This is the top cover over the rear half of a low lifting robot, 1,000 a year; it keeps hands and dirt off live electrics and carries only light hand loads. Measure x rearward and y sideways from the turntable's axis, and z from the floor. It rests on four posts with M6 threads, tops at z 200, at x 130, y ±286 and x 310, y ±282. Side panels and rear panel hang from it at z 195, screwed from below at x 95, 190 and 285, y ±304, and near the rear edge at y ±58 and ±205. The body is 644 mm wide at z 74 with sides leaning in by 1.5 degrees, and its end, at x 456 there, is bowed at 750 mm radius and has 110 mm corners. An octagonal guard 247 mm across flats rises and falls through the middle, and so does a motor behind it, 60 mm wide and out to x 296, with cables out to y 69. The load plate turns above, its rim down to z 253 and a switch flag under it, 264 mm from the axis, down to z 236. An antenna housing with a foot of 22 × 140 mm stands level, 431 mm from the axis and 10 degrees towards -y; two screws 100 mm apart hold it from below, and its lead comes down 14 mm nearer the axis. The wheel arches have an outer radius of 121 mm about the axle at x 0, z 90. A lens 22 mm wide hooks over each rear corner, and the rear panel has a moulding stub on its top edge at y 0.

A large shell with many bosses, made 1,000 times a year, suits injection moulding. PC-ABS V0 resists fire next to a battery. The wall is 3 mm, with a bevelled edge down to z 195.

The four mounting screws sit in wells sunk to z 200, so their heads stay below the surface. Ten bosses with 2.8 mm core holes take tapping screws for the side and rear panels, and none of these shows from above.

The middle is open: an octagon 260 mm across flats clears the guard by 6.5 mm all round, and a slot 170 mm wide runs on to x 312 for the motor and its cables. A bare slot wouldn't keep hands and dirt out: up to 55 mm stays open beside the motor, and all 170 mm when the lift is down and the motor's top lies at z 204, below the deck. So a brush strip of flame-retardant nylon lies on the deck along each side of the slot, from x 100 to x 312, held by three 3.2 mm blind rivets with washers below. The bristles reach 85 mm in and meet in the middle; the motor lifts them as it rises, and they close over it when it sinks. Up to x 180 they are trimmed to 50 mm or less, clear of the octagonal guard and of a 67 mm wide cover on the turning drive, which both stand above the deck even with the lift down. The strips' holders are at most 6 mm high, so they stay 10 mm under the switch flag. Bristles give way to a hand that pushes, so a finger-proof cover (IP2X) on every live terminal within reach below is asked of the designer of the electrics.

The antenna's place lies over the sloping edge, so a small plinth gives it a level seat at z 220.5, with two screw holes and a slot for its lead. The sides are cut away round the wheel arches, and shallow notches receive the corner lenses. A pocket in the lower rear edge hides the moulding stub of the panel below.

CAD program (CadQuery, mm):

```python
"""Rear deck."""

from math import asin, cos, degrees, hypot, pi, radians, sin, sqrt, tan
import cadquery as cq

HALF_L, HALF_W, END_R, CORNER_R, LEAN = 456, 322, 750, 110, 1.5
SKIN_Z = 74
BELT_Z = 195
BROW_Z = 208
DECK_Z = 220
WALL = 3
BEVEL = 22
SEAM = 0.5
DRAFT = 1.5
INSIDE_R, ROOT_R, SHUT_OFF = 1.5, 0.8, 3  # corners between walls; roots of bosses and pockets; lean of edges where the mould's halves meet
GATE_RELIEF = (12, 1, 0.8)  # width, depth and lip of a pocket that takes the vestige of the next piece's gate
ARCH_R = 121
LENS_ANGLE = 40
LENS_W = 22
SKIN_SCREWS = [(x, s * 304) for x in (95, 190, 285) for s in (1, -1)]
FASCIA_SCREW_Y, FASCIA_SCREW_INSET, LUG_Z = (-205, -58, 58, 205), 22, BELT_Z - 0.5
WELLS, WELL_Z = ((130, 286), (310, 282)), 200
OPENING_AF, MOTOR_SLOT_X, MOTOR_SLOT_W = 260, -312, 170
BRUSH_RIVET_X, BRUSH_RIVET_Y, BRUSH_RIVET_D = (130, 210, 290), 93, 3.3  # holes for the rivets of the brush strips beside the motor's slot
MAST_R = 431
MAST_ANGLE = 10
MAST_Z = DECK_Z + 0.5
MAST_SIZE = (22, 140, 48)
MAST_PITCH = 100
MAST_LEAD = 14
WHEEL_R = 90
SLOPE = tan(radians(LEAN))
CORNER_Y = HALF_W - CORNER_R
END_ANGLE = degrees(asin(CORNER_Y / (END_R - CORNER_R)))
CORNER_X = HALF_L - END_R + (END_R - CORNER_R) * cos(radians(END_ANGLE))
SIDES = (1, -1)


def polar(r, angle):
    return r * cos(radians(angle)), r * sin(radians(angle))


def patch(w, h, r):
    """A rectangle with round corners."""
    return cq.Sketch().rect(w, h).vertices().fillet(r)


def level(z):
    return cq.Workplane("XY", origin=(0, 0, z))


def bosses_at(points, d, z_tip, z_root, draft=DRAFT):
    """Round bosses or core pins, d across at their tips."""
    height = z_root - z_tip
    root_r = d / 2 + height * tan(radians(draft))
    cones = [cq.Solid.makeCone(d / 2, root_r, height, cq.Vector(x, y, z_tip)) for x, y in points]
    return cq.Workplane(obj=cq.Compound.makeCompound(cones))


def lean(z, inset=0.0):
    """How far the leaning wall stands outside the plan outline at that height."""
    return -inset - (z - SKIN_Z) * SLOPE


def rim_plane(axis, r, angle):
    """The section plane where the outline faces that way: x outward, y up."""
    out_x, out_y = polar(1, angle)
    return cq.Plane(
        origin=(axis[0] + r * out_x, axis[1] + r * out_y, 0),
        xDir=(out_x, out_y, 0),
        normal=(out_y, -out_x, 0),
    )


def face_x(y, z, inset=0.0):
    """Where the end wall lies."""
    return HALF_L - END_R + sqrt((END_R + lean(z, inset)) ** 2 - y**2)


FASCIA_SCREWS = [(face_x(y, SKIN_Z, FASCIA_SCREW_INSET), y) for y in FASCIA_SCREW_Y]
DECK_SCREWS = [(x, s * y) for x, y in WELLS for s in SIDES]
COVER_PILOT = 2.8


def brow(depth):
    """The deck's edge, so far under its outer face: upright, bevel, flat."""
    back = depth * 0.26
    points = [
        (lean(BELT_Z, depth), BELT_Z),
        (lean(BROW_Z, depth), BROW_Z - depth * 0.6),
        (lean(BROW_Z) - BEVEL - back, DECK_Z - depth),
        (-100, DECK_Z - depth),
        (-100, BELT_Z),
    ]
    return (
        cq.Sketch()
        .polygon(points + points[:1])
        .vertices(">>X[1]")
        .fillet(20 - depth)
        .reset()
        .vertices(">>X[-2]")
        .fillet(8 - depth)
        .reset()
    )


def under_deck(depth):
    """All that lies so far under the deck's outer face."""
    section = brow(depth)
    start_x = 2 * SEAM
    body = level(BELT_Z).center(start_x, 0).box(
        360 - start_x, 460, DECK_Z - depth - BELT_Z, centered=(False, True, False)
    )
    for axis, r, a, b in (
        ((CORNER_X, -CORNER_Y), CORNER_R, -90, -END_ANGLE),
        ((HALF_L - END_R, 0), END_R, -END_ANGLE, END_ANGLE),
        ((CORNER_X, CORNER_Y), CORNER_R, END_ANGLE, 90),
    ):
        body = body.union(
            cq.Workplane(rim_plane(axis, r, a)).placeSketch(section).revolve(b - a, (-r, 0, 0), (-r, 1, 0))
        )
    for s in SIDES:
        side = cq.Workplane(rim_plane((CORNER_X, s * CORNER_Y), CORNER_R, s * 90))
        body = body.union(side.placeSketch(section).extrude(-s * (CORNER_X - start_x)))
    return body


# on the deck; x outward
MAST = cq.Plane(
    origin=(*polar(MAST_R, -MAST_ANGLE), MAST_Z),
    xDir=(*polar(1, -MAST_ANGLE), 0),
    normal=(0, 0, 1),
)


def deck_body(depth):
    """The same, with the antenna carrier's plinth on the rear deck."""
    grow = 2 - depth
    plinth = (
        cq.Workplane(MAST)
        .workplane(offset=-depth)
        .placeSketch(patch(MAST_SIZE[0] + 2 * grow, MAST_SIZE[1] + 2 * grow, 5 + grow))
        .extrude(-16, taper=-2)
    )
    if depth == WALL:
        plinth = plinth.faces(">Z").edges().fillet(INSIDE_R)
    return under_deck(depth).union(plinth)


def lens_seats():
    """A shallow notch in the brow round the head of each lens."""
    seats = cq.Workplane("XY")
    for s in SIDES:
        out_x, out_y = polar(1, s * LENS_ANGLE)
        corner = cq.Plane(
            origin=(CORNER_X + CORNER_R * out_x, s * CORNER_Y + CORNER_R * out_y, BROW_Z - WALL),
            xDir=(out_x, out_y, 0),
            normal=(0, 0, 1),
        )
        seats = seats.union(
            cq.Workplane(corner).placeSketch(patch(27, LENS_W + 3, 1.5)).extrude(DECK_Z - BROW_Z, taper=-3)
        )
    return seats.cut(under_deck(SEAM))


def gate_relief():
    """A pocket in the deck's lower edge over the fascia's gate, behind a lip that hides it."""
    wide, deep, lip = GATE_RELIEF
    return (
        cq.Workplane("XY", origin=(face_x(0, BELT_Z, lip) - WALL, 0, BELT_Z))
        .placeSketch(patch(2 * WALL, wide, 1))
        .extrude(deep, taper=SHUT_OFF)
    )


def is_root(edge):
    """Whether a boss or a well meets the deck's inner face in that edge."""
    ends = (edge.startPoint(), edge.endPoint())
    places = [(at, 4) for at in SKIN_SCREWS + FASCIA_SCREWS] + [(at, 11) for at in DECK_SCREWS]
    return any(
        all(p.z > BROW_Z and COVER_PILOT < hypot(p.x - x, p.y - y) < reach for p in ends)
        for (x, y), reach in places
    )


def make_rear_deck():
    # for the screws
    wells = bosses_at(DECK_SCREWS, 19, WELL_Z, DECK_Z - 1.5).edges("<Z").fillet(WALL)
    well_bores = bosses_at(DECK_SCREWS, 14, WELL_Z + WALL, DECK_Z + 1).edges("<Z").fillet(ROOT_R)

    # for skin and fascia
    pilots = level(LUG_Z).pushPoints(SKIN_SCREWS + FASCIA_SCREWS).circle(COVER_PILOT / 2).extrude(DECK_Z - LUG_Z)
    bosses = (
        bosses_at(SKIN_SCREWS, 7, BELT_Z, DECK_Z, 0.5)
        .union(bosses_at(FASCIA_SCREWS, 7, LUG_Z, DECK_Z, 0.5))
        .cut(pilots)
        .intersect(deck_body(WALL / 2))
    )

    # what the wheel arches take out of the deck
    arch_room = (
        cq.Workplane("XZ", origin=(0, 0, WHEEL_R)).circle(ARCH_R + SEAM).extrude(HALF_W + 100, both=True)
    )

    deck = deck_body(0).cut(deck_body(WALL)).cut(arch_room).union(bosses).union(wells)
    deck = deck.edges().filter(is_root).fillet(ROOT_R)
    deck = deck.cut(lens_seats()).cut(well_bores).cut(gate_relief())
    deck = deck.cut(level(WELL_Z).pushPoints(DECK_SCREWS).circle(7.5 / 2).extrude(WALL))

    inner = level(DECK_Z - WALL)
    octagon = cq.Sketch().regularPolygon(OPENING_AF / 2 / cos(pi / 8), 8, 22.5).vertices().fillet(12)
    deck = deck.cut(inner.placeSketch(octagon).extrude(WALL))
    deck = deck.cut(inner.placeSketch(patch(-2 * MOTOR_SLOT_X, MOTOR_SLOT_W, 20)).extrude(WALL))
    rivets = [(x, s * BRUSH_RIVET_Y) for x in BRUSH_RIVET_X for s in SIDES]
    deck = deck.cut(inner.pushPoints(rivets).circle(BRUSH_RIVET_D / 2).extrude(WALL))

    mast_screws = [(0, s * MAST_PITCH / 2) for s in SIDES]
    deck = deck.cut(cq.Workplane(MAST).pushPoints(mast_screws).circle(2).extrude(-WALL))
    # takes the antenna's lead, and the vestige of the carrier's gate
    deck = deck.cut(cq.Workplane(MAST).center(2 - MAST_LEAD, 0).slot2D(10, 6).extrude(-WALL - 1))
    return deck


result = make_rear_deck()
```
